- Fixed housing for the wheel shaft's bearings on a vehicle drive; bolts to a gear case.
- Datum: the motor axis; distances run outboard along the axle, in mm.
- Case: 100 H7 bore from 52 to 60, seat at 52, then a 78 bore inwards. Eight M5 screws on 87 come from inside, first at 22.5°, 8 of each length being taken by the case's flange.
- Shaft: two 32008 bearings (40 × 68 × 19), back to back; the outer cone's shoulder is at 71.5. An 80 flange turns from there to 85.
- Seal 80 × 100 × 10 on that flange.
- The wheel starts at 85; a nut on the shaft ends at 25.5.
- Wheel load 3,000 N at 110, plus 500 N sideways at 90 radius.
- Water and grit outside, grease inside. 1,000 a year.

With 38 mm between load centres, the wheel puts (3,000 × 80.5 + 500 × 90) / 38 = 7.5 kN on the outer bearing, and both cups must stay tight and in line. C45 steel does that with a thin wall: the sleeve is 77 mm outside, 4.5 mm over the cups, and passes the case's 78 mm bore.

The drum is turned from tube, and both cup seats are ground in one holding. An 8 mm rib between the cups takes their thrust and gives each cage 4 mm of room. Its 60 mm bore leaves a 4 mm shoulder.

Outboard, the body widens to 112 mm to hold the seal, with a 6 mm wall round it. It stops at 83 mm, 2 mm short of the wheel. A 0.2 mm gap to the neck makes sure that the drum seats at 52 mm and not on its rim.

An O-ring groove in the spigot keeps water out, and chrome plating protects the outside.

CAD program (build123d, mm):

```python
"""Output drum."""

import math
from build123d import *

SLIP = 0.05  # a spigot under its H7 bore, f7
PRESS = 0.025  # interference of a press fit
EDGE = 0.3
LEAD = 0.6
GLAND_W = 2.65
GLAND_DEEP = 1.5
TAP_DRILL = {3: 2.5, 4: 3.3, 5: 4.2, 6: 5}
POINT = 140  # carbide drill
AXLE_TAPER = dict(bore=40, od=68, t=19, b=19, c=14.5, roller=6.6, n=22, race=13.856, lean=12.358, apex=-114.304, reach=126.157)  # 32008
OUTPUT_SEAL = (80, 100, 10)
NECK_D = 112
NECK_END = 60
NECK_SEAT = 52
DRUM_FACE, DRUM_GAP, DRUM_CHAMFER = 83, 0.2, 1.5
DRUM_SPIGOT_D, DRUM_GLAND, SLEEVE_D, SLEEVE_END = 100, 55, 77, 29.5
DRUM_PCD, DRUM_SCREWS, DRUM_SCREW = 87, 8, (5, 9.5, 12.5)
OUTER_CUP, INNER_CUP, DRUM_RIB_D = 52.5, 44.5, 60  # the cups stand back to back on a rib that leaves each cage 4 mm
SEAL_FLOOR = DRUM_FACE - OUTPUT_SEAL[2] - 0.5
OUTER_CONE = OUTER_CUP + AXLE_TAPER["t"]
FLANGE_D = OUTPUT_SEAL[0]
FLANGE_BACK = OUTER_CONE
DRUM_BORE = AXLE_TAPER["od"] - PRESS
DRUM_OUT = [(SLEEVE_D, SLEEVE_END, LEAD), (SLEEVE_D, NECK_SEAT), (DRUM_SPIGOT_D - SLIP, NECK_SEAT, LEAD), (DRUM_SPIGOT_D - SLIP, NECK_END + DRUM_GAP),
            (NECK_D, NECK_END + DRUM_GAP, EDGE), (NECK_D, DRUM_FACE, DRUM_CHAMFER)]
DRUM_IN = [(DRUM_BORE, SLEEVE_END, LEAD), (DRUM_BORE, INNER_CUP), (DRUM_RIB_D, INNER_CUP), (DRUM_RIB_D, OUTER_CUP), (DRUM_BORE, OUTER_CUP),
           (DRUM_BORE, FLANGE_BACK - 1, LEAD), (FLANGE_D + 3, FLANGE_BACK - 1), (FLANGE_D + 3, SEAL_FLOOR), (OUTPUT_SEAL[1], SEAL_FLOOR), (OUTPUT_SEAL[1], DRUM_FACE, LEAD)]
FLIP = Rot(180, 0, 0)


def outline(outside, inside=None):
    """The closed half section (radius, z) of a turned piece, with its chamfers cut."""
    ring = outside + (inside or [(0, outside[0][1]), (0, outside[-1][1])])[::-1]
    points = []
    for before, here, after in zip(ring[-1:] + ring[:-1], ring, ring[1:] + ring[:1]):
        at = Vector(here[0] / 2, here[1])
        ends = [at + (Vector(p[0] / 2, p[1]) - at).normalized() * here[2] for p in (before, after)] if len(here) > 2 else [at]
        points += [(p.X, p.Y) for p in ends]
    return points


def section(outside, inside=None, grooves=(), inner_grooves=()):
    """The sketch that is revolved about z. A groove is (root diameter, from z, width)."""
    with BuildSketch(Plane.XZ) as half:
        Polygon(*outline(outside, inside), align=None)
        for root, z, width in grooves:
            with Locations((root / 2, z)):
                Rectangle(10, width, align=Align.MIN, mode=Mode.SUBTRACT)
        for root, z, width in inner_grooves:
            with Locations((0, z)):
                Rectangle(root / 2, width, align=Align.MIN, mode=Mode.SUBTRACT)
    return half.sketch


def gland(bore, z):
    """The groove for an O-ring that seals in this bore."""
    return bore - 2 * GLAND_DEEP, z, GLAND_W


def blind_hole(d, depth, thread=0, thread_depth=0):
    """A drilled hole down from z = 0, to the drill's tip, and its thread."""
    shoulder = d / 2 / math.tan(math.radians(POINT / 2)) - depth
    mouth = [(thread, -thread_depth), (thread, 0)] if thread else [(d, -EDGE), (d + 2 * EDGE, 0)]
    with BuildPart() as hole:
        with BuildSketch(Plane.XZ):
            Polygon((0, 0), (0, -depth), (d / 2, shoulder), *[(d / 2, -thread_depth)] * bool(thread), *[(w / 2, z) for w, z in mouth], align=None)
        revolve(axis=Axis.Z)
    return hole.part


def tapped_hole(screw):
    return blind_hole(TAP_DRILL[screw[0]], screw[2], screw[0], screw[1])


def polar(r, angle, z=0):
    return r * math.cos(math.radians(angle)), r * math.sin(math.radians(angle)), z


def circle_of(pcd, count, first=0):
    """The (x, y) of the holes on a pitch circle."""
    return [polar(pcd / 2, first + 360 * k / count)[:2] for k in range(count)]


def on_face(spots, z, down=False):
    """Places on the face at z; their own z points out of the face, which looks down or up."""
    return [Pos(x, y, z) * (FLIP if down else Rot()) for x, y in spots]


DRUM_SPOTS = circle_of(DRUM_PCD, DRUM_SCREWS, 22.5)

with BuildPart() as drum:
    revolve(section(DRUM_OUT, DRUM_IN, [gland(DRUM_SPIGOT_D, DRUM_GLAND)]), Axis.Z)
    with Locations(*on_face(DRUM_SPOTS, NECK_SEAT, True)):
        add(tapped_hole(DRUM_SCREW), mode=Mode.SUBTRACT)

result = drum.part
```
